- Closes the free end of a linear module's channel and holds up one end of its front cover.
- Datum: the ball screw's axis; depth is counted toward the back, height from the axis.
- Channel: 100 mm high, with a 12 mm web from depth 48 to 60. The web's end has M6 threads, 18 deep, at depth 54, height ±35.
- Cover: a strip 76 mm wide and 4 thick, its back at depth -24. It runs on over this part, with M4 clearance holes at height ±28. It weighs 1.1 kg and is held only at its two ends.
- The screw's end bearings are fitted and serviced through this opening.
- The screw ends well inside the channel.
- The module moves at 500 mm/s, indoors. 40 a year.

Half the cover's weight is under 6 N, so thread depth and access settle this part more than strength does. It is a plate of 6061-T6, 12 mm thick, milled from both sides.

It is 100 mm high like the channel, and runs from the web's back to the cover: 60 + 24 = 84 mm. The cover therefore lies directly on its front edge. Two M4 threads there, 10 deep, take the cover's screws; in 12 mm of thickness they keep 4 mm of metal on each side.

Two 6.6 mm holes pass M6 screws into the web. Taking out these and the cover's screws opens the whole channel end for the bearings, and the screw stays where it is.

CAD program (CadQuery, mm):

```python
"""X end cap."""

import cadquery as cq

PITCH = {4: 0.7}
CLEARANCE = {6: 6.6}
BACK, WEB, HALF, FACE = 60, 8 + 4, 50, -22
COVER_Y = FACE - 2
END_T = 12
X_END_HOLES = [(BACK - WEB / 2, -35), (BACK - WEB / 2, 35)]  # y, z
X_COVER_HOLES = [(-END_T / 2, COVER_Y, -28), (-END_T / 2, COVER_Y, 28)]


def tapped(m, depth):
    """A blind tapped hole from the origin along y, with its run-out and drill point."""
    core, run_out = m - PITCH[m], depth + 3 * PITCH[m]
    return (
        cq.Workplane("XY")
        .polyline([
            (0, 0),
            (m / 2, 0),
            (m / 2, depth),
            (core / 2, depth),
            (core / 2, run_out),
            (0, run_out + 0.3 * core),
        ])
        .close()
        .revolve(360, (0, 0), (0, 1))
    )


cap = (
    cq.Workplane("YZ", origin=(-END_T, 0, 0))
    .moveTo((COVER_Y + BACK) / 2, 0)
    .rect(BACK - COVER_Y, 2 * HALF)
    .extrude(END_T)
)
end_holes = (
    cq.Workplane("YZ", origin=(-END_T, 0, 0))
    .pushPoints(X_END_HOLES)
    .circle(CLEARANCE[6] / 2)
    .extrude(END_T)
)
cap = cap.cut(end_holes)
for p in X_COVER_HOLES:
    cap = cap.cut(tapped(4, 10).translate(p))

result = cap
```
